To feel obstacles, a 12 kg mower running at 0.4 m/s (1 J) needs a movable band round its nose and front flanks that can shift 14 mm to the rear, and shifts there by at least 4 mm when pushed fully to one side, with up to 5 mm of sideways play. Measured from the ground under the rear axle, it rides on four fixed 9 mm studs at (±56, 394 ahead) and (±163, 212 ahead), between their 26 mm flanges at height 107.9 and a beam at 112.5; two springs of 10 mm diameter, 9 N each at rest and 35 N at the end, push it forward at x ±15, height 107, from 408 ahead; their rear ends sit 368 ahead, in lugs 16.4 mm wide that hang from the beam down to height 102.6. It carries two 6 x 3 mm magnets at (±35, 335 ahead), through windows in the beam, up to a floor at 124, must clear casters that sweep 72 mm round (±128, 337 ahead) and the rear tyres, 220 mm in diameter and 161 to 199 mm from the middle, must let a screwdriver up to two screws of the shell at (±100, 400 ahead), and lives outdoors; 30,000 a year.

The band takes knocks every day, so it is PP, which bends rather than cracks, injection moulded with 4 mm walls. The grade must be a UV-stabilised impact copolymer, as plain PP turns brittle in sun and frost. It runs from 48 to 112 above the ground.

A 4 mm deck along its top slides between flanges and beam with 0.6 mm of play. The deck is cut open round the casters. The two front studs run in plain windows 19 mm wide. The two rear windows have 45° vees at both ends: at rest the springs centre the band in them, and a push on a flank makes it climb the vee and so move to the rear. So a push on the nose or on a flank carries the magnets to the rear.

The spring troughs widen toward the rear, so the springs can lean, and the beam's lugs have room, when the band shifts sideways. Three small ribs grip each magnet in its boss. The nose has a recess with nine ribs.

CAD program (CadQuery, mm):

```python
"""Bumper. x across, y toward the tail (so "ahead" is negative y), z up; origin on the ground under the rear axle."""

import math
import cadquery as cq

SIDES = (1, -1)
BUMPER_FOOT = [(0, -460), (60, -460), (112, -460), (141, -459), (166, -445), (184, -419), (201, -382), (216, -345), (216, -310), (216, -260), (216, -180), (216, -90), (216, -20), (100, 0), (0, 0)]
BUMPER_TOP = [(0, -435), (55, -435), (105, -435), (133, -433), (153, -422), (167, -398), (181, -363), (191, -329), (191, -295), (190, -250), (190, -180), (190, -90), (190, -30), (90, -25), (0, -25)]
BUMPER_Z, BUMPER_CREASE_Z, BUMPER_TOP_Z = 48, 83, 112
BUMPER_END, BUMPER_NOTCH = -105, -128
DRAFT, SHUT_OFF = 1, 3.5  # degrees; edges along which a mould's halves shut on each other lean further
CHASSIS_WALL = 4
NOSE_FLOOR_Z = 124
RIM_Z = 170
SHELL_POSTS = [(100, -400, 140), (150, -172, RIM_Z + CHASSIS_WALL), (108, 141, 216)]  # screws of the shell; the first pair is driven from below, through holes in the bumper's deck
BUMPER_WALL, BUMPER_TRAVEL, BUMPER_SWAY = 4, 14, 5  # it floats: to the rear, and to either side
BUMPER_GUIDES, BUMP_MAGNET = [(56, -394), (163, -212)], (35, -335)
STUD_D = 9
BUMP_SPRING_X, BUMP_SPRING_Y, BUMP_SPRING_L, BUMP_SPRING_Z, BUMP_SPRING_D = 15, -408, 40, 107, 10
BUMPER_OFFER = 6  # it goes on this far forward, with its springs free, and is pushed back for its guides
BUMP_MAGNET_TOP = NOSE_FLOOR_Z - 0.8
COMB_RIBS, COMB_PITCH, COMB_W, COMB_GAP_Z, COMB_TOP_Z = 9, 24, 240, 62, 78


def tan(degrees):
    return math.tan(math.radians(degrees))


def polar(r, degrees):
    return r * math.cos(math.radians(degrees)), r * math.sin(math.radians(degrees))


def flipped(p):
    return cq.Vector(-p.x, p.y, p.z)


def half_outline(ring):
    """The cubic spline of one side's control polygon, square to the middle at both ends."""
    around = [flipped(ring[1]), *ring, flipped(ring[-2])]
    knots = [(a + p * 4 + b) * (1 / 6) for a, p, b in zip(around, ring, around[2:])]
    tangents = [(around[2] - around[0]) * 0.5, (around[-1] - around[-3]) * 0.5]
    return cq.Edge.makeSpline(knots, tangents=tangents, parameters=list(range(len(ring))), scale=False)


def outline(points):
    """The closed, symmetric cubic spline of a control polygon."""
    return cq.Wire.assembleEdges([half_outline(points), half_outline([flipped(p) for p in points[::-1]])])


def faceted(*rings):
    """The solid with a straight band from each outline to the next."""
    return cq.Workplane(obj=cq.Solid.makeLoft([outline(r) for r in rings], True))


def ways(ring):
    """The direction of an outline at each of its points."""
    around = [flipped(ring[1]), *ring, flipped(ring[-2])]
    return [((b - p).normalized() + (p - a).normalized()).normalized() for a, p, b in zip(around, ring, around[2:])]


def inset(ring, by, up=0.0):
    """An outline moved inward in plan, and up."""
    return [p + cq.Vector(-w.y, w.x, 0).normalized() * by + cq.Vector(0, 0, up) for p, w in zip(ring, ways(ring))]


def behind(rings, depth):
    """The outlines of a surface, moved behind it by depth, mitred at the creases."""
    moved = []
    for j, ring in enumerate(rings):
        moved.append([])
        for i, (p, w) in enumerate(zip(ring, ways(ring))):
            normals = [(rings[k + 1][i] - rings[k][i]).cross(w).normalized() for k in (max(j - 1, 0), min(j, len(rings) - 2))]
            moved[-1].append(p + (normals[0] + normals[1]) * (depth / (1 + normals[0].dot(normals[1]))))
    return moved


def across(profile, reach=300):
    """A side profile (y, z), drawn right across the mower."""
    return cq.Workplane("YZ", origin=(-reach, 0, 0)).polyline(profile).close().extrude(2 * reach)


def bumper_body(depth=0.0, top=BUMPER_TOP_Z, foot=BUMPER_Z):
    low = [cq.Vector(x, y, BUMPER_Z) for x, y in BUMPER_FOOT]
    rings = behind([low, inset(low, 1.2, BUMPER_CREASE_Z - BUMPER_Z), [cq.Vector(x, y, BUMPER_TOP_Z) for x, y in BUMPER_TOP]], depth)
    reach = lambda a, b, z: [p + (q - p) * ((z - p.z) / (q.z - p.z)) for p, q in zip(a, b)]
    return faceted(reach(rings[0], rings[1], foot), rings[1], reach(rings[1], rings[2], top))


def both(points):
    """The points on the left side and their mirror images."""
    return [(s * p[0], *p[1:]) for p in points for s in SIDES]


def cone(d, z0, z1, draft=0.6):
    return cq.Workplane(obj=cq.Solid.makeCone(d / 2, d / 2 - (z1 - z0) * tan(draft), z1 - z0, cq.Vector(0, 0, z0)))


def pin(d, z0, z1):
    return cq.Workplane("XY", origin=(0, 0, z0)).circle(d / 2).extrude(z1 - z0)


def drafted(wire, z0, z1, draft=DRAFT):
    """A plan, extruded from z0 to z1 with draft."""
    solid = cq.Workplane("XY").add(wire).toPending().extrude(abs(z1 - z0), taper=draft)
    return (solid if z1 > z0 else solid.mirror("XY")).translate((0, 0, z0))


def plan(points, r=0.0):
    face = cq.Face.makeFromWires(cq.Wire.makePolygon([cq.Vector(*p) for p in points], close=True))
    return (face.fillet2D(r, face.Vertices()) if r else face).outerWire()


def pad(w, l, z0, z1, draft=DRAFT):
    return drafted(plan([(-w / 2, -l / 2), (w / 2, -l / 2), (w / 2, l / 2), (-w / 2, l / 2)]), z0, z1, draft)


def whole(half):
    return [*half, *((-x, y) for x, y in half[::-1])]


def place(solid, spots):
    """A feature, repeated at each spot."""
    return cq.Workplane("XY").pushPoints(spots).eachpoint(lambda loc: solid.val().moved(loc))


def make_bumper():
    nose, under = BUMPER_FOOT[0][1], BUMPER_TOP_Z - BUMPER_WALL
    part = bumper_body().cut(bumper_body(BUMPER_WALL, under, BUMPER_Z - 5)).cut(bumper_ends())

    # The deck keeps a flange, a shelf for springs and magnets, and a tab on each side
    opening = [(84, -322), (84, -368), (167, -368), (178, -326), (178, -242), (147, -238), (147, -198), (178, -192), (178, -100)]
    part = part.cut(drafted(plan(whole(opening), 5), BUMPER_TOP_Z + 1, under - 1))
    part = part.cut(place(pin(16, under - 1, BUMPER_TOP_Z + 1), both([SHELL_POSTS[0][:2]])))

    # Comb
    part = part.union(across([(nose + 2.5, COMB_GAP_Z - 1), (nose + 5.3, COMB_GAP_Z - 1), (nose + 5.7, BUMPER_CREASE_Z + 2), (nose + 2.5, BUMPER_CREASE_Z - 1)], COMB_W / 2 + 1))
    recess = across([(nose - 5, 40), (nose + 12, 40), (nose + 12, COMB_GAP_Z), (nose + 3.2, COMB_GAP_Z), (nose + 2.8, COMB_TOP_Z + 5), (nose - 5, COMB_TOP_Z + 5)])
    part = part.cut(recess.intersect(comb_opening()))
    rib = pad(3, 1000, BUMPER_TOP_Z, BUMPER_Z - 1, 0.6)
    blade = across([(nose + 1.9, BUMPER_Z), (nose + 23, BUMPER_Z), (nose + 25, under + 1), (nose + 3, BUMPER_CREASE_Z), (nose + 1.4, COMB_TOP_Z + 1)])
    part = part.union(place(blade.intersect(rib), [(COMB_PITCH * (k - (COMB_RIBS - 1) / 2), 0) for k in range(COMB_RIBS)]))
    cheek = across([(nose + 3.2, BUMPER_Z), (nose + 23, BUMPER_Z), (nose + 25, under - 1), (nose + 3.6, BUMPER_CREASE_Z)])
    part = part.union(place(cheek.intersect(rib), both([(COMB_W / 2 + 1.2, 0)])))

    # Windows round the guides: the rear pair seat in a vee at each end of the stroke, and a push on a flank rides the bumper up the vees
    front, rear = BUMPER_GUIDES
    side, root = STUD_D / 2 + BUMPER_SWAY, STUD_D / 2 + 1
    apex, end = root * math.sqrt(2) - 1, -BUMPER_TRAVEL
    deck = cq.Workplane("XY", origin=(0, 0, under - 1))
    vee = (
        deck.polyline([(side, end - apex + side), (side, apex - side), (0, apex), (-side, apex - side), (-side, end - apex + side), (0, end - apex)])
        .close()
        .extrude(BUMPER_WALL + 2, combine=False)
        .edges("|Z")
        .fillet(root)
    )
    part = part.cut(place(vee, both([rear])))
    window = deck.rect(2 * side, STUD_D + BUMPER_TRAVEL + 3).extrude(BUMPER_WALL + 2, combine=False).edges("|Z").fillet(root)
    part = part.cut(place(window, both([(front[0], front[1] - BUMPER_TRAVEL / 2)])))

    # Spring troughs, which widen behind the seat so that the springs can sway, and magnet bosses
    seat, wide, bed = BUMP_SPRING_D / 2 + 0.5, BUMP_SPRING_D / 2 + 3.7 + BUMPER_SWAY, BUMP_SPRING_Z - BUMP_SPRING_D / 2 - 0.1
    trough = plan(whole([(seat, -0.1), (seat, 7), (wide, BUMP_SPRING_L - BUMPER_TRAVEL - 7), (wide, BUMP_SPRING_L + BUMPER_OFFER + 4.5)]), 0.5)
    springs = both([(BUMP_SPRING_X, BUMP_SPRING_Y)])
    part = part.union(place(drafted(trough.offset2D(2.4, "intersection")[0], under + 1, bed - 2.5), springs))
    part = part.cut(place(drafted(trough, BUMPER_TOP_Z + 1, bed), springs))
    magnets = both([BUMP_MAGNET])
    part = part.union(place(cone(10, under + 1, BUMP_MAGNET_TOP), magnets))
    part = part.cut(place(cone(5.4, under - 1, BUMP_MAGNET_TOP - 5), magnets))
    crush_ribs = place(pin(1, BUMP_MAGNET_TOP - 4, NOSE_FLOOR_Z + 1), [polar(3.35, 120 * k) for k in range(3)])  # grip the magnet; the fixed floor above, at NOSE_FLOOR_Z, keeps it in
    return part.cut(place(pin(6.2, BUMP_MAGNET_TOP - 3, NOSE_FLOOR_Z).cut(crush_ribs), magnets))


def bumper_ends(foot=40):
    """Where the bumper stops short of the wheels."""
    end, notch, step = BUMPER_END, BUMPER_NOTCH, BUMPER_CREASE_Z + 1
    lean = tan(SHUT_OFF)
    side = [(end - (foot - BUMPER_Z) * lean, foot), (20, foot), (20, 200), (notch - (200 - step) * lean, 200), (notch, step), (end - (step - BUMPER_Z) * lean, step)]
    return across(side).edges("|X").fillet(3)


def comb_opening():
    side = [(COMB_W / 2 + (COMB_GAP_Z - z) * tan(SHUT_OFF), z) for z in (20, COMB_TOP_Z)]
    return cq.Workplane("XZ", origin=(0, -420, 0)).polyline(whole(side)).close().extrude(120).edges("|Y").fillet(8)


result = make_bumper()
```
